The horn turns a pushrod's pull into aileron movement on a small survey drone. There are two on each aircraft, so 120 a year.

From the hinge axis, the aileron has a slot 1.7 mm wide that runs from 2 to 18.1 mm aft. The slot's roof is 3 mm below the axis, and the aileron's underside about 11 mm below. The pushrod's clevis has a 1.8 mm gap and a 2 mm pin, which must sit 20 mm straight below the axis, to match the servo's arm. The aileron swings 20° up and 15° down.

The servo stalls at 0.7 N m, so the pin can pull with 35 N either way. Any slack at the pin shows up as flutter at the trailing edge, so keep it to a few hundredths of a millimetre.

A flat plate does this job. The clevis's gap allows 1.5 mm with 0.3 mm to spare, and aluminium 5052-H32 at that thickness is ample: 35 N on a 2 mm pin presses the eye with 35 / (2 × 1.5) = 12 MPa.

The outline is cut by laser. The eye needs a running fit, so it is drilled and reamed to 2.03 mm before the plate is tumbled. The eye lies 20 mm straight below the hinge, with a 2.6 mm outer radius that turns freely inside the clevis.

From there the plate widens along straight flanks to a foot 14 mm long and 7.5 mm high, which sits in the aileron's slot. The foot is glued, and a 2.5 mm hole through it lets the glue form a key, so the joint doesn't rely on sticking to smooth metal alone.

The model, in CadQuery:

```python
"""Aileron horn."""

import math
import cadquery as cq

WING_SERVO_ARM = 20
RUNNING_BORE = 2.03
HORN_T = 1.5
HORN_R = 2.6
HORN_KEY = 2.5
WING_HORN_FOOT = (-18, -4, -10.5, -3)


def sin(degrees):
    return math.sin(math.radians(degrees))


def cos(degrees):
    return math.cos(math.radians(degrees))


foot = WING_HORN_FOOT
arm = WING_SERVO_ARM
rake = 0

x0, x1, z0, z1 = foot
eye = (-arm * sin(rake), -arm * cos(rake))
front, back = (math.degrees(math.atan2(z0 - eye[1], x - eye[0]) - way * math.acos(HORN_R / math.dist((x, z0), eye))) for x, way in ((x1, 1), (x0, -1)))


def rim(angle):
    return (eye[0] + HORN_R * cos(angle), eye[1] + HORN_R * sin(angle))


plate = (
    cq.Workplane("XZ")
    .moveTo(x0, z0)
    .lineTo(x0, z1)
    .lineTo(x1, z1)
    .lineTo(x1, z0)
    .lineTo(*rim(front))
    .threePointArc(rim((front + back) / 2 - 180), rim(back))
    .close()
    .moveTo(*eye)
    .circle(RUNNING_BORE / 2)
    .moveTo((x0 + x1) / 2, z1 - 3.2)  # the glue keys through it
    .circle(HORN_KEY / 2)
    .extrude(HORN_T / 2, both=True)
)

result = plate
```
